An oil-filled track roller has a spool made of two halves, joined for good, and this is the half without the oil port. Distances run from the spool's mid-plane. The other half brings a 69.96 mm spigot with a 55 mm bore, which reaches 11 mm past the mid-plane. A taper bearing's outer ring, 62 mm across and 14 mm wide, has its inner face at 42.95 mm. A floating face seal needs a housing face at 74 mm, with a 12 mm deep seat: a 10° ramp from 68 mm, behind a 67.2 mm lip. Beyond it a fixed bracket has a 75 mm neck, from 77 to 85 mm. The track runs 140 mm from the axis; its central lugs are 30 mm high, 70 mm wide at the root and 55 mm at the tip. Frame rails start at 98 mm. The load is 9 kN, 13.5 kN in bumps, plus 5 kN sideways from a lug, in mud. We need 4,000 a year.

At 4,000 a year a forging die pays, so this is a C45 forging, drawn along its axis and then turned. The outer recess has 7° of draft and 10 mm fillets for the die, and saves about 12 kg.

The tread runs from 46 to 92 mm, 6 mm short of the rail. Its inner flank is a cone near the lug's own slope, with an 8 mm round that spares the rubber. The web, 18 to 19.5 mm thick, stands over the bearing ring.

The ring's seat is 0.045 mm under size for a press fit and ends on a 3.5 mm shoulder. The seal seat narrows only to 64.5 mm, so the ring passes through. A skirt reaches 6 mm over the bracket's neck with 1 mm of gap, against stones.

At the joint, a 70 mm socket takes the spigot on its floor. The hub's end is bevelled at 22.5° from 3 mm off the mid-plane, which leaves a weld groove open down to the spigot.

The part in CadQuery (millimetres):

```python
"""Body half."""

from math import radians, tan
import cadquery as cq


def slope(degrees):
    return tan(radians(degrees))


CUP_R = 31
BEARING_X, END_FLOAT = 43, 0.1
CUP_X = BEARING_X - END_FLOAT / 2
SEAL_X, HOUSING_GAP = 75.5, 3
SEAT_R, SEAT_TOP, SEAT_DEPTH, SEAT_ANGLE = 34, 2, 12, 10
SEAT_FOOT_R = SEAT_R - (SEAT_DEPTH - SEAT_TOP) * slope(SEAT_ANGLE)
LIP_R, LIP_W, LIP_BREAK = 33.6, 1.1, 0.4  # the load ring snaps behind the lip, which holds the seal half square
NECK_R = 37.5
SKIRT_GAP = 1
SKIRT_OVERLAP = 6
SOCKET_R, ROOT_X, BEVEL_ANGLE = 35, 3, 22.5
PILOT_L = 11
TREAD_R, TREAD_ROUND, RIM_X, RIM_R, RIM_CHAMFER, RIM_BREAK = 140, 8, 92, 127, 1.5, 1
FLANK_X, FLANK_FOOT_X, WEB_X, WEB_R = 46, 38, 39, 105
HUB_R, HUB_X, HUB_FILLET = 45, 37.5, 12
RECESS_X, RECESS_FILLET, RECESS_DRAFT, BOSS_R = 57, 10, 7, 44  # the recess's floor, from the mid-plane, and the boss in it
BOSS_X = SEAL_X - HOUSING_GAP / 2
SKIRT_X, SKIRT_R = BOSS_X + HOUSING_GAP + SKIRT_OVERLAP, NECK_R + SKIRT_GAP
CHAMBER_R, CUP_SEAT_R = 27.5, CUP_R - 0.045 / 2  # oil chamber, and P7 seat for the cup
CUP_LEAD, CUP_LEAD_R = 2, CUP_R + 0.5  # leads the cup in


def seat(face, way):
    """A seal seat, from its lip in a housing's face to the foot of its ramp."""
    corners = [(0, LIP_R + LIP_BREAK), (LIP_BREAK, LIP_R), (LIP_W, LIP_R), (SEAT_TOP, SEAT_R), (SEAT_DEPTH, SEAT_FOOT_R, 0.5)]
    return [(face + way * depth, *rest) for depth, *rest in corners]


def on_bevel(r):
    """A point on the side of the weld groove."""
    return ROOT_X + (r - SOCKET_R) * slope(BEVEL_ANGLE), r


SPOOL_SIDE = [on_bevel(HUB_R), (HUB_X, HUB_R, HUB_FILLET), (WEB_X, WEB_R), (FLANK_FOOT_X, WEB_R + 1), (FLANK_X, TREAD_R, TREAD_ROUND)]
RIM_EDGE = [(RIM_X - RIM_CHAMFER, TREAD_R), (RIM_X, TREAD_R - RIM_CHAMFER),
            (RIM_X, RIM_R + RIM_BREAK), (RIM_X - RIM_BREAK, RIM_R - RIM_BREAK * slope(RECESS_DRAFT))]
RECESS = [(RECESS_X, RIM_R - (RIM_X - RECESS_X) * slope(RECESS_DRAFT), RECESS_FILLET),
          (RECESS_X, BOSS_R + (SKIRT_X - RECESS_X) * slope(RECESS_DRAFT), RECESS_FILLET), (SKIRT_X, BOSS_R)]
SEAL_HOUSING = [(SKIRT_X, SKIRT_R), (BOSS_X, SKIRT_R, 0.5), *seat(BOSS_X, -1)]
CUP_SEAT = [(BOSS_X - SEAT_DEPTH, CUP_LEAD_R), (BOSS_X - SEAT_DEPTH - CUP_LEAD, CUP_SEAT_R), (CUP_X, CUP_SEAT_R, 0.8), (CUP_X, CHAMBER_R)]
HALF = SPOOL_SIDE + RIM_EDGE + RECESS + SEAL_HOUSING + CUP_SEAT
SOCKET = [on_bevel(SOCKET_R), (PILOT_L, SOCKET_R, 1), (PILOT_L, CHAMBER_R)]


def outline(profile):
    """A closed profile as a sketch."""
    points = [corner[:2] for corner in profile]
    sketch = cq.Sketch().polygon(points + points[:1])
    for x, y, radius in (corner for corner in profile if len(corner) == 3):
        sketch = sketch.vertices(cq.selectors.NearestToPointSelector((x, y, 0))).fillet(radius).reset()
    return sketch


half = cq.Workplane("XY").placeSketch(outline(HALF + SOCKET[::-1])).revolve(360, (0, 0, 0), (1, 0, 0))

result = half
```
